A red marker light on the front edge of a field robot's lid, seen from ahead and from above. A lamp behind the edge supplies the light; this part brings it out and closes the opening.

Datum: the corner where the lid's top and front faces would meet.
1. The lid is 1 mm sheet, bent to an outside radius of 2 mm.
2. The opening runs over the bend: 44 mm long, reaching 5.5 mm into the top and 5.5 mm down the front.
3. The lamp, 22 mm across, has its centre 20 mm below the datum; its dome ends 12 mm behind.
4. A wall's top edge stands 10 mm below the datum, 1 to 2.5 mm behind it.
5. It meets sun, rain and brushing leaves, and carries no load.
6. 40 a year.

Forty small coloured pieces a year don't pay for a mould, so I print the lens in red resin, which lets light through.

It is an angle that sits over the bend, 1.5 mm thick, with an inside radius of 2 mm to match the lid. Its legs are 7 mm long, so each laps 1.5 mm over the opening's long edge, and that is where the glue holds. Lengthwise it is 44 mm, flush with the opening's ends; there is no lap there, so the glue has to close those two short edges.

A plain cap would catch little light from a lamp that sits lower and farther back. So a stem, 4.4 mm thick and 36 mm long, runs inward from the corner at 45 degrees. It reaches 7 mm from the datum and stays about 3.5 mm above the wall's top edge.

The stem's outer end lies 0.5 mm inward of the datum, wholly within the cap's thickness, and joins it over its full width. If it ran 0.5 mm outward past the datum, its two long edges would stand about 0.5 mm proud of the cap's rounded outside.

CAD program (build123d, mm):

```python
"""Lens. Red cap over a slot of the lid's front bend; its stem takes the light of a lamp behind it. The origin is the lid's corner."""

from build123d import *

Z = Vector(0, 0, 1)
LOW = (Align.CENTER, Align.CENTER, Align.MIN)
GALV, GALV_R = 1.0, 1.0  # galvanised sheet and its inside bend radius
LENS_L, LENS_LEG, LENS_T = 44, 7, 1.5


def block(length, width, z0, z1, at=(0, 0), mode=Mode.ADD):
    with Locations((*at, min(z0, z1))):
        Box(length, width, abs(z1 - z0), align=LOW, mode=mode)


def folded(plane, face, t, r):
    """The section of a bent sheet: one face runs through these corners, and the metal lies to its left."""
    face = [Vector(p) for p in face]
    ways = [(b - a).normalized() for a, b in zip(face, face[1:])]
    lefts = [Z.cross(w) for w in ways]
    back = [p + (a + b) * (t / (1 + a.dot(b))) for p, a, b in zip(face, lefts[:1] + lefts, lefts + lefts[-1:])]
    with BuildSketch(plane) as sketch:
        Polygon(*face, *reversed(back), align=None)
        for k in range(1, len(face) - 1):
            to_left = ways[k - 1].cross(ways[k]).Z > 0
            for corner, outside in ((face[k], to_left), (back[k], not to_left)):
                fillet(sketch.vertices().sort_by_distance(corner)[0], r + t * outside)
    return sketch.sketch


with BuildPart() as lens:
    extrude(folded(Plane.XZ, [(-LENS_LEG, 0), (0, 0), (0, -LENS_LEG)], LENS_T, GALV + GALV_R), LENS_L / 2, both=True)
    with Locations(Rot(0, 45, 0)):
        block(4.4, LENS_L - 8, -7, -0.5)  # the stem ends within the cap's thickness

result = lens.part
```
